At each end of a driverless vehicle, a sheet-metal stand carries the laser scanner. For service it must draw straight out over the bumper. We need the pieces under its two feet, one per foot: 800 a year.

Heights are from the floor plate's top, lengths inward from the inner face of the bumper's mounting strip, widths from the vehicle's centreline. The bumper and its strip reach 25 mm high. The stand's feet are 3 mm steel, 30 mm wide, with 6.6 mm holes at 18 and 45 mm inward, 80 mm either side of the centreline. They are screwed down from above.

Stand and sensors weigh under 2 kg. The scanner must not shift when the vehicle jolts over floor joints.

The foot has to clear a 25 mm bumper, and 30 mm square bar lifts it 5 mm above that with no machining of its height. So the block is a sawn length of S235 bar, welded to the floor plate.

It is 53 mm long. That leaves 10 mm of steel beyond each thread and keeps the block 5 mm short of the bumper's strip, which leaves the strip's inner face free.

Two M6 threads, 10 mm deep, lie 27 mm apart in the top face. An M6 x 10 screw through the 3 mm foot engages 7 mm. With both screws in one solid block, the foot can't turn when the vehicle jolts. The 2 kg load itself asks almost nothing of the bar.

CAD program (CadQuery, mm):

```python
"""Stand block. Lifts a sensor stand above the bumper, so that it draws out lengthwise.

x runs outward from the vehicle's middle; the inner face of the bumper's strip is at x = 600.
y = 0 and z = 0 are the bar's own middle, 80 from the vehicle's centreline and 15 above the floor plate.
"""

import cadquery as cq

BAR = 30
STAND_SCREW_X = (555, 582)
STAND_BLOCK_X = (542, 595)
PITCH = {3: 0.5, 4: 0.7, 5: 0.8, 6: 1, 8: 1.25, 10: 1.5, 12: 1.75}


def tapped(body, points, d, depth):
    """Blind threads, drilled three pitches deeper."""
    drill = round(d - PITCH[d], 1)
    return (
        body.faces(">Z")
        .workplane(origin=(0, 0, 0))
        .pushPoints(points)
        .cboreHole(drill, d, depth, depth + 3 * PITCH[d])
    )


bar = cq.Workplane("XY", origin=(STAND_BLOCK_X[0], 0, 0)).box(
    STAND_BLOCK_X[1] - STAND_BLOCK_X[0], BAR, BAR, centered=(False, True, True)
)
bar = tapped(bar, [(x, 0) for x in STAND_SCREW_X], 6, 10)

result = bar
```
